400,000 a year: that is how often we need this intermediate gear, so it must serve every position in four small drives.

Two of them sit in series in each drive, each loose on a fixed 2 mm steel pin with 7.9 mm between the end faces. All gears have module 0.6 and a 20 degree pressure angle.
- The first is driven by a motor pinion of 12 teeth at 18.0 mm, or of 15 teeth at 18.9 mm, either with a profile shift of +0.3. Measured from its back face, that pinion covers z = -0.3 to 3.7.
- The second sits at 18.0 mm from the first, with its back face 4.0 mm higher, and is driven by it at 4 to 1.
- The second drives a 54-tooth gear, profile shift -0.3, at 19.8 mm and 4.5 to 1. That gear covers z = 3.8 to 7.5 from the second's back face.

The worst tooth load is 12 N in normal work and 30 N at stall, on the 54-tooth mesh. Up to 2,700 rpm, light grease, some dust.

The centres and ratios settle the teeth: 54 / 4.5 = 12 for the small gear, and 2 x 18 / 0.6 - 12 = 48 for the large one. One piece then fits all eight places.

Acetal runs well on steel and needs little grease. It is moulded in one shot, gated on the back of the web.

Twelve teeth at 20 degrees would be undercut, so the small gear is shifted by +0.3. The large one gets -0.3, which keeps the centre distance at 18.0 mm.

The large gear is 3 mm wide. The small one runs on to 7.5 mm, which leaves 0.2 mm at either end of the pin's room. Over the 3.7 mm shared with the last gear, and with a form factor of 0.3, 30 N gives 30 / (3.7 x 0.6 x 0.3) = 45 MPa, below acetal's yield of about 65. That form factor needs rounded tooth roots, so all of them have a radius of 0.2 mm. With sharp roots it would be about 0.23, which gives 30 / (3.7 x 0.6 x 0.23) = 59 MPa, and the corners would raise that locally past yield. The radius still raises the stress locally, about 1.7 times, but a second pair of teeth shares the load at the tip and leaves 0.77 of it: 45 x 1.7 x 0.77 = 59 MPa, below yield. The mating tips stop 0.18 mm short of the root circle, where the radius has run out into the flank, so it clears them.

A recess of 23.5 mm thins the web to 1.8 mm, so that the rim cools evenly and stays round. The bore is 2.1 mm.

The part in CadQuery (millimetres):

```python
"""Compound gear."""

import math
import cadquery as cq

DRAFT = 1.0
MODULE, SHIFT, BACKLASH = 0.6, 0.3, 0.1
ROOT_R = 0.2  # rounds the tooth roots, and runs out into the flank where the mating tips stop
PINION_T = 12
WHEEL_T = 48
GEAR_FACE = 3
GEAR_L = 7.5
PIN_D = 2


def toothed(teeth, shift, height, phase=0.0):
    """An involute spur gear of 20 degrees; at phase 0 a tooth points along x."""
    pressure, pitch_r = math.radians(20), MODULE * teeth / 2
    base, tip, root = pitch_r * math.cos(pressure), pitch_r + MODULE * (0.95 + shift), pitch_r - MODULE * (1.25 - shift)
    involute = lambda angle: math.tan(angle) - angle
    thick = MODULE * (math.pi / 2 + 2 * shift * math.tan(pressure)) - BACKLASH / 2
    half = lambda r: thick / (2 * pitch_r) + involute(pressure) - involute(math.acos(min(base / r, 1)))
    polar = lambda r, angle: (r * math.cos(angle), r * math.sin(angle))
    low = max(base, root) if base - root > 0.2 else root
    mid = (low + tip) / 2
    path, step = cq.Workplane("XY"), 2 * math.pi / teeth
    for k in range(teeth):
        middle = (k + phase) * step
        start = polar(root, middle - half(low))
        path = path.lineTo(*start) if k else path.moveTo(*start)
        if low > root:
            path = path.lineTo(*polar(low, middle - half(low)))
        path = (
            path.threePointArc(polar(mid, middle - half(mid)), polar(tip, middle - half(tip)))
            .lineTo(*polar(tip, middle + half(tip)))
            .threePointArc(polar(mid, middle + half(mid)), polar(low, middle + half(low)))
        )
        if low > root:
            path = path.lineTo(*polar(root, middle + half(low)))
    outline = path.close().val()
    corners = [corner for corner in outline.Vertices() if math.hypot(corner.X, corner.Y) < root + 0.01]
    return cq.Workplane("XY").add(outline.fillet2D(ROOT_R, corners)).toPending().extrude(height)


result = (
    toothed(WHEEL_T, -SHIFT, GEAR_FACE)
    .faces(">Z")
    .workplane(origin=(0, 0, 0))
    .circle(23.5 / 2)
    .cutBlind(1.8 - GEAR_FACE, taper=DRAFT)
    .union(toothed(PINION_T, SHIFT, GEAR_L - 1.8, 0.5).translate((0, 0, 1.8)))
    .faces(">Z")
    .workplane(origin=(0, 0, 0))
    .hole(PIN_D + 0.1)
)
```
